- Closes the top of a 20 mm air cylinder and seals its rod.
- Datum: top face of the housing, on the bore axis, up positive.
- Bore: 20 mm, with a lead-in 1.1 mm deep.
- Rod: 5.97 mm, guided elsewhere. Seals: O-rings 6 × 1.5 mm for the rod, 18 × 1 mm for the bore.
- Raised piston: its rim reaches −3.4 mm, a 15 mm magnet −1.4 mm, a 12 mm collar +1.2 mm.
- The upper air inlet enters the bore at −3.6 mm.
- Above the housing: 22.2 mm between two lugs. Two side plates reach over the cover with pockets whose roofs are at +6.5 mm, 18 mm wide with R2 corners. This width begins 7.45 mm from the bore axis and the pockets' backs are 11.1 mm from it; nearer the axis the plates leave 21.4 mm. The plates must not be set by the cover.
- 8 bar pushes up with 229 N.
- 800 pieces a year.

Brass C360 turns cleanly, leaves smooth seal grooves and does not disturb the piston's magnet. One lathe job makes the whole part.

A disc of 22 mm, 6.3 mm high, sits above a 19.97 mm spigot 3.3 mm long. Air lifts the disc against the pocket roofs, so no retaining ring is needed. The disc is 0.2 mm lower than the room for it, and this play leaves the side plates free to find their own place. Its top edge is bevelled by 1 mm to clear the round pocket corners.

The underside has a recess 16 mm wide and 4.9 mm deep. Magnet and collar enter it at the end of the stroke, which saves cylinder height.

The rod bore is 6.2 mm, so only the O-ring touches the rod. Its groove is 1.3 mm deep from the nominal 6 mm rod, a squeeze of 13 % for low drag. The outer seal does not slide and gets 20 %.

CAD program (FreeCAD, mm):

```python
"""Cylinder cover. Origin: the shoulder that faces the housing; air holds it 0.2 mm above the housing's top face, the brief's datum."""

import FreeCAD as App
import Part
from FreeCAD import Vector

EDGE = 0.3  # broken edges and lead-ins
RUNNING = 0.03  # play, taken off the shaft
BORE = 20
SEAL_GROOVE_W = 2
SEAL_GROOVE_DEPTH = 1.3
ROD_D = 6
COVER_D, COVER_H, COVER_SPIGOT = 22, 6.3, 3.3
COVER_BEVEL = 1  # clears the round corners of the side plates' pockets
COVER_BORE = ROD_D + 0.2  # only the seal touches the rod
RECESS_D, RECESS_DEPTH = 16, 4.9  # takes magnet and collar at the end of the stroke
COVER_GROOVE_W = 1.3
COVER_GROOVE_DEPTH = 0.8
COVER_GROOVE_Z = -2.5
ROD_GROOVE_Z = 2.9

UP = Vector(0, 0, 1)
DOWN = Vector(0, 0, -1)


def lead_in(d, lead, mouth, inward):
    return Part.makeCone(d / 2 + lead, d / 2 - lead, 2 * lead, mouth, inward)


def chamfered(d, depth, lead, mouth, inward):
    """A flat-bottomed or through hole with a lead-in at its mouth."""
    hole = Part.makeCylinder(d / 2, depth, mouth, inward)
    return hole.fuse(lead_in(d, lead, mouth, inward))


def ring_groove(inner_d, outer_d, z, width):
    base = Vector(0, 0, z)
    outer = Part.makeCylinder(outer_d / 2, width, base)
    return outer.cut(Part.makeCylinder(inner_d / 2, width, base))


def edges_at(shape, z):
    return [e for e in shape.Edges if abs(e.CenterOfMass.z - z) < 1e-4]


cover = Part.makeCylinder(COVER_D / 2, COVER_H)
cover = cover.makeChamfer(COVER_BEVEL, edges_at(cover, COVER_H))
spigot = Part.makeCylinder((BORE - RUNNING) / 2, COVER_SPIGOT, Vector(0, 0, 0), DOWN)
cover = cover.fuse(spigot).removeSplitter()
cover = cover.cut(chamfered(COVER_BORE, COVER_H + COVER_SPIGOT, EDGE, Vector(0, 0, COVER_H), DOWN))
cover = cover.makeChamfer(EDGE, edges_at(cover, -COVER_SPIGOT))

recess_floor = Vector(0, 0, RECESS_DEPTH - COVER_SPIGOT)
cover = cover.cut(Part.makeCylinder(RECESS_D / 2, RECESS_DEPTH, recess_floor, DOWN))
cover = cover.cut(lead_in(COVER_BORE, EDGE, recess_floor, UP))
cover = cover.cut(ring_groove(BORE - 2 * COVER_GROOVE_DEPTH, BORE, COVER_GROOVE_Z, COVER_GROOVE_W))
cover = cover.cut(ring_groove(ROD_D, ROD_D + 2 * SEAL_GROOVE_DEPTH, ROD_GROOVE_Z, SEAL_GROOVE_W))

result = cover.removeSplitter()
Part.show(result)
```
